Hold a flat bundle of up to thirteen robot leads against a face, so that the twisting at the next joint does not pull on their plugs. The bundle is about 34 mm wide and up to 8.3 mm high, and is bedded in soft pads, 34 x 14 mm and 3 mm thick, below and above. The face has two M3 threads 53 mm apart, centred on the bundle, and a cover leaves 15.5 mm of height over it. It is dry inside the arm, and a robot has three of these places: 1,200 a year.

A bridge with a foot on each side is all this needs. I cut a strip 12 mm wide from 0.8 mm mild steel, bend it four times and zinc plate it.

Inside it is 36 mm wide, 1 mm more than the pads at each end. Its height of 12.5 mm is less than the 14.3 mm of leads and loose pads, so tightening the screws squeezes the pads and grips the bundle. Outside it stands 13.3 mm high, 2.2 mm below the cover.

The feet reach 31 mm from the middle and have 3.4 mm holes at 26.5 mm. That puts the screws 7.7 mm outside the upright walls, so heads and driver clear the bends.

The model, in CadQuery:

```python
"""Harness saddle."""

import math
import cadquery as cq

CLEARANCE = {2.5: 2.9, 3: 3.4, 4: 4.5, 5: 5.5, 6: 6.6, 10: 11}
SADDLE_T = 0.8
SADDLE_WIDE = 12
SADDLE_ROOM = (36, 12.5)
SADDLE_PITCH = 53
SADDLE_FOOT = 4.5


def saddle(wide, high, pitch, strip_wide=SADDLE_WIDE):
    """A strip bent over something so wide and high, with a screw in each foot."""
    t, foot = SADDLE_T, pitch / 2 + SADDLE_FOOT
    half = [(foot, 0), (foot, t), (wide / 2 + t, t), (wide / 2 + t, high + t)]
    under = [(wide / 2, high), (wide / 2, 0)]
    side = half + [(-u, v) for u, v in half[::-1]] + [(-u, v) for u, v in under[::-1]] + under
    strip = cq.Workplane("XZ").polyline(side).close().extrude(strip_wide / 2, both=True)

    def bent(body, bends, r):
        return (
            body.edges("|Y")
            .filter(lambda e: any(math.dist((abs(e.Center().x), e.Center().z), b) < 0.01 for b in bends))
            .fillet(r)
        )

    strip = bent(strip, [(wide / 2, high), (wide / 2 + t, t)], t)
    strip = bent(strip, [(wide / 2 + t, high + t), (wide / 2, 0)], 2 * t)

    screws = (
        cq.Workplane("XY")
        .pushPoints([(pitch / 2, 0), (-pitch / 2, 0)])
        .circle(CLEARANCE[3] / 2)
        .extrude(t)
    )
    return strip.cut(screws)


HARNESS_SADDLE = (*SADDLE_ROOM, SADDLE_PITCH)

result = saddle(*HARNESS_SADDLE)
```
